- Job: cover two neighbouring lamp openings in the chest of a toy robot and glow amber when the lamps flash.
- Datum: the inner face of the chest wall, midway between the openings.
- The wall is flat there and 1.5 mm thick. Inside, the flat ends 6.25 mm above the holes' centres, where the wall slopes back, and 7 mm below them. The two round holes are 10.6 mm across and 13.2 mm apart.
- The lamps sit on a board about 10 mm behind the datum face, one behind each hole.
- Children's fingers press on it from outside. It must not come out forwards, where it would be a small loose part.
- Indoor use.
- The lamps should not be seen as bare points.
- 200,000 a year.

The part must pass light, fill two holes and be impossible to pull out from the front. Amber polystyrene is clear and cheap, and injection moulding in a polished cavity gives the finish directly.

One flange, 18.2 × 12 × 1.2 mm, joins both lenses, so there is one piece to place instead of two. The flange lies behind the wall, where it gives room for cement and cannot pass the holes. It also hides the gate. It reaches 6 mm above the lenses' centres, and the flat of the wall ends at 6.25 mm. A flange 12.8 mm high would reach 6.4 mm, 0.15 mm too far, so its upper edge would ride on the slope and it would not lie flat. At 12 mm it still laps the wall by 0.7 mm above and below each hole.

Each lens is 10.4 mm across, which leaves 0.1 mm all round, and stands 0.6 mm proud of the wall. Two ring grooves, 0.5 mm deep, bend part of the light. From flange to face the lens would be 3.3 mm thick and would sink, so it is cored from behind to 1.6 mm. The middle of each lens, 2 mm across, is flat on both sides, and so are two narrow rings, one between the grooves and one round the core. With a polished back the lamp would show as a bare point, through the middle from straight ahead and through the rings from some 12° and 25° to the side. So the back of the piece is matt all over: the mould has a fine matt texture on the core pins and on the face round them, and the light scatters where it enters. The pins taper by 3°, so the texture doesn't hold the part. The front stays polished.

The part in build123d (millimetres):

```python
"""Lens pair."""

import math
from build123d import *

RIB_DRAFT = 0.7
WALL = 1.5
LENS_D = 10.4
LENS_XS = (13.8, 27)


def tan(angle):
    return math.tan(math.radians(angle))


def inward(points, by):
    """The outline, running anticlockwise, with each side moved inward."""
    if sum(a[0] * b[1] - b[0] * a[1] for a, b in zip(points, points[1:] + points[:1])) < 0:
        points = points[::-1]
    moved = []
    for before, here, after in zip(points[-1:] + points[:-1], points, points[1:] + points[:1]):
        a, b = (Vector(here) - Vector(before)).normalized(), (Vector(after) - Vector(here)).normalized()
        reach = by / (1 + a.dot(b))
        moved.append((here[0] - (a.Y + b.Y) * reach, here[1] + (a.X + b.X) * reach))
    return moved


def outline(points, plane=Plane.XY, corner=0, inset=0):
    with BuildSketch(plane) as sketch:
        Polygon(*inward(points, inset), align=None)
        if corner - inset > 0.6:
            fillet(sketch.vertices(), corner - inset)
    return sketch.sketch


def post(at, diameter, low, high, taper=RIB_DRAFT):
    """A round boss or core pin that has its diameter at Z = low and narrows toward Z = high."""
    length = abs(high - low)
    seat = Plane((*at, low), z_dir=(0, 0, high - low))
    return Solid.make_cone(diameter / 2, diameter / 2 - length * tan(taper), length, seat) if taper else Solid.make_cylinder(diameter / 2, length, seat)


def turned(points, axis=Axis.Z, corner=0):
    """A solid of revolution about Z, or about Y, from (radius, height) points."""
    with BuildPart() as solid:
        revolve(outline(points, Plane.XZ if axis == Axis.Z else Plane.XY, corner), axis)
    return solid.part


pitch = LENS_XS[1] - LENS_XS[0]
top, dip = WALL + 0.6, WALL + 0.1
rings = [(0, top), (1, top), (1.5, dip), (2.2, top), (2.8, top), (3.5, dip), (4.2, top), (LENS_D / 2 - 0.35, top), (LENS_D / 2 - 0.05, top - 0.4), (LENS_D / 2, -1.2), (0, -1.2)]
with BuildPart() as lenses:
    with BuildSketch():  # the flange behind the chest, within the flat of its wall
        RectangleRounded(pitch + 5, LENS_D + 1.6, 1)
    extrude(amount=-1.2)
    with Locations((-pitch / 2, 0), (pitch / 2, 0)):
        add(turned(rings))
        add(post((0, 0), LENS_D - 2.8, -1.3, top - 1.6, 3), mode=Mode.SUBTRACT)  # the core; it and the back round it are matt

result = lenses.part
```
